Two steel gusset plates brace the head of a forklift mast's middle stage. Their rear lower corners stand free and need a cross-member between them.

- The gussets' inner faces are 566 apart.
- Chains and hoses run down in front of and behind the member. From its centre line their nearest faces are 59 ahead and 62 behind. The inner stage rises in front of the member too; its nearest parts, the bars that anchor the chains, come level with it at full lift, 48 ahead.
- A position sensor's beam, 16 wide, passes upward 29 behind the centre line and must stay free.
- Lift forces go from the chain pulleys into the stage's head plate, not through this part; it only has to hold the corners at their distance.
- It goes in when the stage is built, and 300 are needed a year.

No lift force passes here, so the cheapest shape that welds well is right: a piece of S355 flat bar, sawn square to 566. It has no holes and no bends.

The section is 20 by 50 and stands on edge. The thin side lies fore and aft, because that is where room is short. Its rear face is 10 behind the centre line, and the sensor's beam begins at 21, so 11 stay free. Chains and hoses pass at least 49 away, and the inner stage's anchor bars keep 38. The 50 of height gives each end a long weld on its gusset, which keeps the corners from folding sideways.

The model, in CadQuery:

```python
"""Middle tie."""

import cadquery as cq

TIE_T = 20
GUSSET_Y = 283

result = cq.Workplane("XY").box(TIE_T, 2 * GUSSET_Y, 50, centered=(True, True, False))
```
